- Keeps the enamelled wires of a 460 V motor winding off the steel of one stator slot.
- The slot, measured from the motor's axis: a round bottom of 3.6 mm radius centred at 41 mm; straight flanks closing at 7.5° each toward the axis; tooth tips at 31 mm, with a 2.2 mm mouth between them. The core is 75 mm long.
- The end turns begin 4 mm beyond each end of the core.
- A separate closing strip covers the mouth and laps against the liner's inner faces, from the mouth out to 36 mm.
- Wires are drawn in through the mouth under some force; afterwards everything is soaked in varnish and baked.
- 72,000 a year.

Every tenth of a millimetre here is taken from the copper, so the liner is thin: polyester film of 0.25 mm, tough enough for wires being dragged over it and a good insulator.

It is a channel that follows the slot's flanks and round bottom and ends at the tooth tips. The side toward the axis stays open, so the coils can enter; the closing strip laps inside the flanks later and leaves no bare edge.

The liner is 83 mm long and stands 4 mm out of the core at both ends. That bridges the gap to the end turns and keeps the wires off the sharp corners of the end sheets, where insulation usually fails.

The blank is a plain rectangle, die cut from the roll and formed hot round a mandrel, which is quick enough for 72,000 a year. The varnish fixes it.

The model, in build123d:

```python
"""Slot liner."""

import math
from build123d import *

BORE_R = 30
CORE_L = 75
SLOTS = 24
SLOT_X = 41
SLOT_R = 3.6
TIP_X = 31
FILM_T = 0.25
CUFF = 4


def tan(angle):
    return math.tan(math.radians(angle))


def polar(radius, angle):
    return radius * math.cos(math.radians(angle)), radius * math.sin(math.radians(angle))


def slot_face(inset, start):
    """A stator slot along +x: round at the bottom, its flanks parallel to the teeth."""
    half, r = 180 / SLOTS, SLOT_R - inset
    x, y = polar(r, 90 + half)
    narrow = y - (SLOT_X + x - start) * tan(half)
    with BuildSketch() as slot:
        with BuildLine():
            Polyline((SLOT_X + x, y), (start, narrow), (start, -narrow), (SLOT_X + x, -y))
            ThreePointArc((SLOT_X + x, -y), (SLOT_X + r, 0), (SLOT_X + x, y))
        make_face()
    return slot.sketch


with BuildPart() as liner:
    with BuildSketch():
        add(slot_face(0, TIP_X))
        add(slot_face(FILM_T, BORE_R), mode=Mode.SUBTRACT)
    extrude(amount=CORE_L + 2 * CUFF)

result = liner.part
```
